- Holds a heavy vehicle's rear axle level. The axle hangs on a lengthwise pin at its middle and would otherwise rock.
- One seat stands 395 mm to each side of the pin.
- Above: a welded plate, 116 × 116 mm, under the frame. Below: the flat top of the axle housing, backed by a bulkhead. The gap is nominally 65 mm, and the weldments scatter.
- Worst load: the axle carries 441 kN, and in a curve all of it moves to one tyre, 1,230 mm from the middle.
- 60 a year.

When one tyre takes everything, the seat on that side gets 441 × 1,230 / 395 = 1,370 kN. Rubber would give way and let the vehicle lean, so the seat is solid steel.

A disc of S355, 100 mm across, carries this at 1,370,000 / 7,854 = 174 MPa. It also leaves 8 mm of the upper plate all round for a fillet weld.

The disc is 55 mm thick, 10 mm less than the nominal gap, and flame cut from plate. Its faces stay as rolled: shims are to be fitted when the axle is hung and take up the scatter, which costs less than machining every seat to measure.

A disc of the full 65 mm would leave no room for them. Shims fill a gap that comes out wider than 65 mm, but where it comes out narrower such a seat is too thick and the axle can't be hung on its pin. At 55 mm the disc takes 10 mm of shims at the nominal gap, and still goes in where the gap is up to 10 mm narrower. The shims lie between disc and axle. They are steel, 100 mm across like the disc, and tacked to it so that they can't work out when the load moves to the other side.

CAD program (CadQuery, mm):

```python
"""Axle seat. It holds the rear axle level in place of a buffer, and is shimmed tight when the axle is hung"""

import cadquery as cq

BUFFER_D = 100
BUFFER_H = 50
BUFFER_GAP = 15
SEAT_SHIMS = 10  # room for shims at the nominal gap, between the axle's top at z = 0 and the disc

t = BUFFER_H + BUFFER_GAP - SEAT_SHIMS

result = cq.Workplane("XY").workplane(offset=SEAT_SHIMS).circle(BUFFER_D / 2).extrude(t)
```
